A warehouse robot backs onto its charging dock, and this piece holds the contact block against the dock's springs.

Requirements, in mm from the base plate's top below the block's mounting face; x points aft and z up:

- Contact block: back face at x 0, middle at z 72, two M4 screws at y ±34, put in from the tail.
- Base plate: two M5 threads at x -13, y ±20.
- The battery tray stands from x -21 forward; the battery's breaker begins at y -55.
- The dock presses forward with 50 N at the block's middle, several times a day; the block should give way by no more than about 1 mm.
- 300 are needed a year.

The push of 50 N at 72 mm gives 3.6 N m at the foot. In 2 mm DC01 sheet, 90 mm wide, the weakest section runs through the two screw holes: 79 mm of width, and 68 MPa. The upright itself bends by about 0.5 mm, and the foot's flexing adds about 0.3, which stays within the limit. Thinner sheet would give way much more, since stiffness goes with the cube of thickness.

The piece is a plain L, laser-cut and bent once. Its 90 mm width takes the block's screws with 11 mm beside them, and stays 10 mm off the breaker. The upright rises to z 84, 12 mm above the screws. The foot points forward under the push and stops at x -20, just short of the battery tray.

The M4 screws need more thread than the sheet has, so self-clinching nuts sit in its front face.

The part in FreeCAD (millimetres):

```python
"""Charge bracket."""

import math

import FreeCAD as App
import Part
from FreeCAD import Vector

CLEAR = {3: 3.4, 4: 4.5, 5: 5.5, 6: 6.6, 8: 9, 10: 11, 12: 13.5}  # ISO 273 medium
CLINCH = {3: (4.2, 6.3, 1.5), 4: (5.4, 7.9, 2)}  # self-clinching nuts: hole, body and its height
CHARGE_Z = 106
BASE_LOW, BASE_T = 19, 15
BASE_TOP = BASE_LOW + BASE_T
BRACKET_T, BRACKET_R = 2, 2
CHARGE_FEET = [(-13, -20), (-13, 20)]
CHARGE_SCREWS = (-34, 34)


def bent_strip(foot, top, thickness, radius, y):
    """The section of bent sheet in the xz plane at y, with its outer corner at x = z = 0."""
    outer = radius + thickness
    c = math.sqrt(0.5)

    def p(x, z):
        return Vector(x, y, z)

    def on_bend(r):
        return p(-outer + r * c, outer - r * c)

    return Part.Face(Part.Wire([
        Part.makeLine(p(foot, 0), p(-outer, 0)),
        Part.Arc(p(-outer, 0), on_bend(outer), p(0, outer)).toShape(),
        Part.makeLine(p(0, outer), p(0, top)),
        Part.makeLine(p(0, top), p(-thickness, top)),
        Part.makeLine(p(-thickness, top), p(-thickness, outer)),
        Part.Arc(p(-thickness, outer), on_bend(radius), p(-outer, thickness)).toShape(),
        Part.makeLine(p(-outer, thickness), p(foot, thickness)),
        Part.makeLine(p(foot, thickness), p(foot, 0)),
    ]))


section = bent_strip(CHARGE_FEET[0][0] - 7, CHARGE_Z - BASE_TOP + 12, BRACKET_T, BRACKET_R, -45)
bracket = section.extrude(Vector(0, 90, 0))
holes = [Part.makeCylinder(CLEAR[5] / 2, BRACKET_T + 2, Vector(x, y, -1)) for x, y in CHARGE_FEET]
holes += [
    Part.makeCylinder(CLINCH[4][0] / 2, BRACKET_T + 2, Vector(1, y, CHARGE_Z - BASE_TOP), Vector(-1, 0, 0))
    for y in CHARGE_SCREWS
]
bracket = bracket.cut(holes)

result = bracket
Part.show(result)
```
